- Closes a toy drone's slide-in battery, carries it on the drone's rails and latches it. One finger releases it while the thumb draws the pack out rearwards.
- Datum: centreline x = 0; y rearwards from the pack's front; z from the case's rim.
- Case: ABS, 25 mm wide, wall 0.9 mm; from y = 64.5 a head 31 mm wide, following the drone's rounded tail to y = 71.4. To be sealed for good.
- Rails: inner edges at x = ±12.87, tops at z = -0.05. Hold-downs at z = 1.45; side walls at x = ±14.3.
- The drone's tail wall, 1 mm thick, has its lower edge at z = 1.45 and a notch 11.3 mm wide for the finger. The roof there slopes from z = 9.4 at y = 64.3 to z = 8.6 at the tail.
- Behind y = 67.6 the case leaves 1.35 mm below the rim, 18.6 mm wide.
- Inside: cell top at z = -1.4; a loose charging board, top at z = -7.7; on its front a socket 11.2 mm wide, top at z = -0.4.
- The latch holds 3 N in a crash. 200,000 a year.

The lid is ABS like the case, so the two can be welded ultrasonically and a child's fingers can't reach the cell. A flat plate on the case's flat rim would melt unevenly and hold badly, so a pointed ridge 0.3 mm high and 0.6 mm wide, which melts first, runs under the plate, along the middle of the case's walls but not under the tongue or over the socket.

It is a plate 1.2 mm thick and 27.2 mm wide. Its edges overhang the case and rest on the rails by 0.73 mm a side, with 0.25 mm under the hold-downs. The front edge is ramped to find its way in.

The latch is part of the plate. Two slots free a tongue 18 mm wide, rooted at y = 54.8. Two square barbs near its end overlap the tail wall by 0.8 mm; being square, they hold until pressed. At about 15 mm from the root, 0.8 mm of bending strains the plate by 1.5 x 1.2 x 0.8/15² = 0.6%, which ABS stands many times. The case stops the tongue before it is bent much further.

The slots, 1 mm wide, and the 1.35 mm gap under the tongue's end lie open to the cell, and a pin pushed in there could pierce its top, or its rear end at y = 67.6, which stands clear of the tail wall. So two glass-epoxy sheets 0.2 mm thick and 21 mm wide, to pass between the lid's lips, are stuck on the cell before it goes into the case. One, 8.5 mm high, covers the rear end up to the cell's top. The other lies on top, from the cell's front end at y = 17.6 to y = 67.8, over the first one's edge, because a pin leaned forwards in a slot reaches well ahead of the tongue's root. Pressed to its stop, the tongue comes down 1.35 x 13/16.6 = 1.06 mm there, and the upper sheet, on 0.05 mm of glue, lies 1.15 mm down.

A hollow key, 10.4 mm wide, stands between the barbs in the tail's notch, sunk below the surface and ribbed for grip. Inside, lips locate the lid for welding, and four fingers end 0.1 mm above the charging board to keep it down.

The model, in CadQuery:

```python
"""Battery lid. The origin is the drone's: the pack's front is at y = -10.8 and the case's rim at z = 17.3."""

import math
import cadquery as cq

WALL, SKIN = 1.0, 0.9  # the skin is the wall of the battery's case
CORNER_R, ROOT_R = 0.5, 0.3  # inside corners between walls, and the roots of ribs and bosses
DRAFT = math.tan(math.radians(1.0))
RIB_DRAFT = math.tan(math.radians(0.6))
BELLY, SPLIT = 6.0, 17.0
BODY_HALF = [(0, -66.4, 100), (11.5, -65.8), (23, -55), (26.8, -28.8), (19.5, -19), (18.2, 21), (22, 26), (22, 54.5, 9), (0, 63.6, 36)]
BELLY_CHAMFER = 1.0
TOP = 34.0
ROOF = (32.9, -0.115)  # height at y = 0 and slope of the roof over the tail
PACK_HALF, PACK_FRONT, PACK_HEAD_Y, PACK_HEAD_HALF, PACK_PLAY = 12.5, -10.8, 53.7, 15.5, 0.25
PACK_SEAM = 17.3
PACK_TOP = 18.5
RAIL_HALF = 13.6
BEAD_W, BEAD_H = 0.6, 0.3  # the ridge that the weld melts
PACK_LEAD_IN = 1.0
PACK_RAMP = 0.55
RAMP_LENGTH = 2.4
GRIP_PITCH = 1.9
GRIP_H = 0.35
CATCH_ROOT = 44.0
CATCH_W = 18.0
CATCH_SLOT = 1.0
CATCH_BARB = 0.8
CATCH_PLAY = 0.2
RELEASE_HALF = 5.2
RELEASE_FRONT = 53.5
RELEASE_SUNK = 0.5
CELL_SIZE, CELL_FRONT = (22.0, 50.0, 9.0), 6.8  # size 902250, with room above it to swell; glass-epoxy sheets on its top and rear end keep pins out
CONNECTOR_HALF = 5.6
BOARD_T = 0.8
CHARGER_REAR = 5.7
CHARGER_Z = 8.8
CHARGER_FINGERS = [(9.4, -8.2), (5.2, 4.8)]


def outline(corners, z=0.0, inset=0.0):
    """A closed wire at height z through corners (x, y, radius), anticlockwise, drawn in by inset."""
    points, edges, stops = [cq.Vector(c[0], c[1], z) for c in corners], [], []
    for k, corner in enumerate(corners):
        before = (points[k] - points[k - 1]).normalized()
        after = (points[(k + 1) % len(points)] - points[k]).normalized()
        inward = cq.Vector(-before.y - after.y, before.x + after.x, 0) * (1 / (1 + before.dot(after)))
        tip, turn = points[k] + inward * inset, math.atan2(before.cross(after).z, before.dot(after))
        if len(corner) > 2:
            radius = math.copysign(corner[2], turn) - inset
            run = abs(radius * math.tan(turn / 2))
            stops.append((tip - before * run, tip + inward * (radius * (1 - math.cos(turn / 2))), tip + after * run))
        else:
            stops.append((tip,))
    for k, stop in enumerate(stops):
        following = stops[(k + 1) % len(stops)][0]
        if len(stop) > 1:
            edges.append(cq.Edge.makeThreePointArc(*stop))
        if (following - stop[-1]).Length > 1e-6:
            edges.append(cq.Edge.makeLine(stop[-1], following))
    return cq.Wire.assembleEdges(edges)


def drafted(corners, *levels):
    """A solid of that plan through levels (z, inset)."""
    wires = [outline(corners, z, inset) for z, inset in sorted(levels)]
    return cq.Workplane(obj=cq.Solid.makeLoft(wires, True))


def rectangle(x0, x1, y0, y1):
    return [(x0, y0), (x1, y0), (x1, y1), (x0, y1)]


def symmetric(side):
    """A plan from its half on +x."""
    return side + [(-x, *rest) for x, *rest in side[::-1]]


def slab(x0, x1, y0, y1, z0, z1):
    return cq.Workplane("XY").box(x1 - x0, y1 - y0, z1 - z0, centered=False).translate((x0, y0, z0))


def across(points, half):
    """A side view (y, z) drawn across the craft."""
    return cq.Workplane("YZ").polyline(points).close().extrude(half, both=True)


BODY = BODY_HALF + [(-c[0], *c[1:]) for c in BODY_HALF[-2:0:-1]]


def roof(inset):
    """What lies under the roof of the tail."""
    height, aft = ROOF
    top = height - inset * math.hypot(1, aft)
    return across([(0, 0), (80, 0), (80, top + 80 * aft), (0, top)], 40)


def lower_hull():
    knee = BELLY + BELLY_CHAMFER
    return drafted(BODY, (knee, (SPLIT - knee) * DRAFT), (TOP, -(TOP - SPLIT) * DRAFT))


def upper_hull(inset):
    return drafted(BODY, (SPLIT - inset, inset * (1 - DRAFT)), (TOP + 1, inset + (TOP + 1 - SPLIT) * DRAFT))


def pack_plan(half, head=True):
    side = [(half - PACK_LEAD_IN, PACK_FRONT), (half, PACK_FRONT + RAMP_LENGTH)]
    if head:
        side += [(half, PACK_HEAD_Y, CORNER_R), (PACK_HEAD_HALF, PACK_HEAD_Y), (PACK_HEAD_HALF, 66)]
    else:
        side += [(half, 66)]
    return symmetric(side)


def finger(x, y):
    """A boss that has its diameter at the tip, widens toward the root and has a radius there."""
    height = PACK_SEAM - (CHARGER_Z + BOARD_T + 0.1)
    cone = cq.Solid.makeCone(0.8 + height * RIB_DRAFT, 0.8, height, cq.Vector(x, y, PACK_SEAM), cq.Vector(0, 0, -1))
    return (
        slab(x - 1.25, x + 1.25, y - 1.25, y + 1.25, PACK_SEAM, PACK_SEAM + 0.5)
        .union(cq.Workplane(obj=cone))
        .edges("%CIRCLE").edges(">Z")
        .fillet(ROOT_R)
    )


def release_key(inset=0.0):
    """The key on the catch's end, which lies sunk in a notch of the tail."""
    return (
        drafted(rectangle(-RELEASE_HALF, RELEASE_HALF, RELEASE_FRONT, 70), (PACK_SEAM - inset, inset - 0.15), (TOP, inset + 0.15))
        .intersect(upper_hull(inset + 0.05))
        .intersect(roof(RELEASE_SUNK + inset))
    )


def weld_bead():
    """A pointed ridge along the middle of the case's walls, but not over the socket or under the tongue."""
    socket, tongue, flanks = CONNECTOR_HALF + 0.8, CATCH_W / 2 + CATCH_SLOT + 0.3, []
    for way in (-1, 1):
        levels = (PACK_SEAM - BEAD_H, SKIN / 2 + way * 0.02), (PACK_SEAM, SKIN / 2 + way * BEAD_W / 2)
        flanks.append(drafted(pack_plan(PACK_HALF, head=False), *levels).intersect(drafted(BODY, *levels)))
    return (
        flanks[0]
        .cut(flanks[1])
        .cut(slab(-socket, socket, PACK_FRONT - 1, 0, PACK_SEAM - 1, PACK_SEAM + 1))
        .cut(slab(-tongue, tongue, CATCH_ROOT, 70, PACK_SEAM - 1, PACK_SEAM + 1))
    )


def make_battery_lid():
    inside, lip, top, tail = PACK_HALF - SKIN - 0.1, PACK_SEAM - 1.2, PACK_TOP + PACK_PLAY + CATCH_BARB, CELL_FRONT + CELL_SIZE[1]
    lid = drafted(pack_plan(RAIL_HALF), (PACK_SEAM, 0), (PACK_TOP, 0.02)).intersect(lower_hull())
    lid = lid.cut(across([(PACK_FRONT, PACK_TOP - PACK_RAMP), (PACK_FRONT + PACK_LEAD_IN, PACK_TOP), (PACK_FRONT, PACK_TOP)], PACK_HEAD_HALF))

    # lips that locate it for welding, and fingers over the charging board
    for lips in (
        slab(inside - 0.9, inside, PACK_FRONT + RAMP_LENGTH + 1.5, CHARGER_REAR, lip, PACK_SEAM),
        slab(inside - 0.9, inside, tail - 5, tail + 0.6, lip, PACK_SEAM),
        slab(CONNECTOR_HALF + 0.4, inside - 1.2, PACK_FRONT + SKIN + 0.1, PACK_FRONT + 2, lip, PACK_SEAM),
    ):
        lid = lid.union(lips).union(lips.mirror("YZ"))
    lid = (
        lid.edges()
        .filter(lambda e: abs(abs(e.Center().x) - inside + 0.9) < 0.01 and abs(e.Center().z - PACK_SEAM) < 0.01)
        .fillet(ROOT_R)
    )
    for x, y in CHARGER_FINGERS:
        lid = lid.union(finger(x, y)).union(finger(-x, y))

    # spring tongue: two square barbs stand ahead of the tail wall until a finger presses the key down, with about 4 N
    slot_x, slot_y = (CATCH_W + CATCH_SLOT) / 2, (CATCH_ROOT + 70) / 2
    lid = lid.cut(
        cq.Workplane("XY", origin=(0, 0, PACK_SEAM - 1))
        .pushPoints([(-slot_x, slot_y), (slot_x, slot_y)])
        .slot2D(70 - CATCH_ROOT, CATCH_SLOT, 90)
        .extrude(4)
    )
    barbs = across(
        [(tail - 1.8, PACK_TOP), (tail + 4, PACK_TOP), (tail + 4, top), (tail + 0.7, top)], CATCH_W / 2 - 0.2
    ).intersect(upper_hull(WALL + CATCH_PLAY))
    key = (
        slab(-7, 7, 50, 70, PACK_SEAM, PACK_TOP)
        .union(release_key())
        .edges(cq.selectors.BoxSelector((-6, 53, PACK_TOP - 0.1), (6, 61, PACK_TOP + 0.1)))
        .fillet(CORNER_R)
        .intersect(upper_hull(0.02))
    )
    lid = (
        lid.union(key)
        .union(barbs)
        .cut(release_key(WALL))
        .edges(cq.selectors.BoxSelector((-4.6, 54, PACK_SEAM + 0.2), (4.6, 59.9, 25.6)))
        .fillet(CORNER_R)
    )

    # grip ribs on the key
    for k in range(3):
        y = RELEASE_FRONT + 1.4 + k * GRIP_PITCH
        lid = lid.union(
            slab(1 - RELEASE_HALF, RELEASE_HALF - 1, y - 0.4, y + 0.4, PACK_TOP, TOP)
            .intersect(roof(RELEASE_SUNK - GRIP_H))
            .cut(roof(RELEASE_SUNK + 0.2))
        )

    # bead for the ultrasonic weld
    return lid.union(weld_bead())


result = make_battery_lid()
```
